Laboratory staff check bottle levels and tubing through the closed front door of an analyzer. This part fills the opening in the door.

- Opening: 189 wide, 194 high (mm). Datum is its lower left corner, seen from the front.
- It lies against the flat inside face of the door. The flat runs from 5.3 left of the opening to 4.2 right of it, and 4.2 beyond it above and below. A rib stands at the flat's left end.
- Bottles stand 13 behind that inside face, and their tray 7.6.
- A wiping hand pushes with 20 N at the middle; the bow must stay under 2 so that the joint at the edge is not pried open.
- Clear view, splashes of buffer, mild detergent.
- 400 a year.

Only a flat clear pane is asked for, so it is laser-cut from acrylic sheet, with no tool and with edges that need no further work.

The pane is 197.5 × 202 mm. It overlaps the opening by 4.5 mm at the left and 4 mm on the other sides, which leaves a bonding strip all round and stays on the flat. The left edge clears the rib by 0.8 mm. Corners have a 2 mm radius.

Stiffness sets the thickness. For a square plate supported at its edges, the bow under a central force is 0.0116 F a²/D. With 20 N, a span of 190 mm and 3 mm acrylic that is about 1.1 mm. A 2 mm pane would bow about 3.7 mm and miss the limit.

The pane is glued from behind, so a push from outside loads the bond in tension. The strip must therefore be continuous. The glue must be free of solvent: laser cutting leaves stress in the edges, and solvent would craze them.

The part in OpenSCAD (millimetres):

```openscad
// Window, seen from the front. The opening's lower left corner is at x = 108, y = 24; the face at z = 3 is glued to the door.

$fn = 96;

SILL_Z = 24;
LINTEL_Z = 218;
WINDOW_X = [108, 297];
WINDOW_T = 3;

// A rectangle between bounds.
module span(x0, x1, y0, y1, r = 0) {
    translate([x0 + r, y0 + r])
        offset(r = r)
            square([x1 - x0 - 2 * r, y1 - y0 - 2 * r]);
}

// A rectangular pad.
module pad(x0, x1, y0, y1, height, r = 0) {
    linear_extrude(height)
        span(x0, x1, y0, y1, r);
}

pad(WINDOW_X[0] - 4.5, WINDOW_X[1] + 4, SILL_Z - 4, LINTEL_Z + 4, WINDOW_T, 2);
```
